Inside a sealed actuator, a gearmotor turns a lead screw through a train of three gears. This is the first gear, on the motor.

- Motor shaft: 6 mm with a flat 2.5 from its centre, ending 8.5 beyond the gear room's floor.
- Room: 9 deep from floor to cover, with 18.2 of radius round the shaft. The floor has a hole of 16.1 round the shaft, for the motor's pilot.
- It drives an acetal idler: module 1, 18 teeth, 20° pressure angle, centre 18 away.
- Torque 0.5 N m at 260 rpm, and 0.95 N m for a moment at starting. It runs both ways, in short strokes.
- Greased for life; the cover comes off for repair.
- 300 a year.

The centre distance and the idler settle the teeth: 18 of module 1, 20 over the tips. Brass cuts cleanly, doesn't rust and runs well against acetal. The blank is turned, broached and hobbed.

The gear is 8.4 wide in a room 9 deep. Floor and cover therefore keep it on the shaft with 0.3 on each side, and it needs no set screw or clip. At the floor only the teeth bear, as they reach 1.95 past the edge of the pilot's hole. It slides off once the cover is open.

The bore is a D with 0.03 of radial clearance, so the shaft's flat carries the torque. At starting the teeth see 0.95 / 0.009 = 106 N, about 40 MPa at the root (106 / (8.4 × 1 × 0.31)), which is low for brass. The teeth are thinned by 0.1, to run freely with the errors of three milled centres.

The model, in build123d:

```python
"""Drive gear. z runs along the shaft toward the motor: the cover lies at 178, the room's floor at 187."""

import math
from build123d import *

UP = (0, 0, 1)


def polar(r, angle, *z):
    return (r * math.cos(math.radians(angle)), r * math.sin(math.radians(angle)), *z)


GEAR_TEETH = 18
CASE_Z0 = 178
GEAR_FLOOR = 187
GEAR_Z0 = CASE_Z0 + 0.3
GEAR_Z1 = GEAR_FLOOR - 0.3
GEAR_SHAFT = (3, 2.5)


def slab(sketch, z0, z1, mode=Mode.ADD):
    extrude(sketch.moved(Pos(0, 0, z0)), z1 - z0, dir=UP, mode=mode)


def d_hole(r, flat):
    """Slides onto a shaft with a flat."""
    with BuildSketch() as sketch:
        Circle(r + 0.03)
        with Locations((flat + 0.02 + r, 0)):
            Rectangle(2 * r, 3 * r, mode=Mode.SUBTRACT)
    return sketch.sketch


def involute(module, teeth, backlash, helix=0, turn=0):
    """Involute teeth of 20 degrees, with a tooth on +x."""
    pitch = module * teeth / math.cos(math.radians(helix)) / 2
    pressure = math.atan(math.tan(math.radians(20)) / math.cos(math.radians(helix)))
    base, root, tip = pitch * math.cos(pressure), pitch - 1.25 * module, pitch + module
    roll = lambda r: math.tan(math.acos(min(base / r, 1))) - math.acos(min(base / r, 1))
    half = lambda r: math.degrees(math.pi / 2 / teeth - backlash / 2 / pitch + roll(pitch) - roll(r))
    edges, foot = [], max(root, base)
    for k in range(teeth):
        middle = turn + 360 / teeth * k
        for side in (-1, 1):
            edges.append(Edge.make_three_point_arc(*[polar(r, middle + side * half(r)) for r in (foot, pitch, tip)]))
            if foot > root:
                edges.append(Edge.make_line(*[polar(r, middle + side * half(r)) for r in (root, foot)]))
        edges.append(Edge.make_line(polar(tip, middle - half(tip)), polar(tip, middle + half(tip))))
        edges.append(Edge.make_line(polar(root, middle + half(root)), polar(root, middle + 360 / teeth - half(root))))
    with BuildSketch() as sketch:
        add(Face(Wire(edges)))
    return sketch.sketch


with BuildPart() as gear:
    slab(involute(1, GEAR_TEETH, 0.1), GEAR_Z0, GEAR_Z1)
    slab(d_hole(*GEAR_SHAFT), GEAR_Z0, GEAR_Z1, Mode.SUBTRACT)

result = gear.part
```
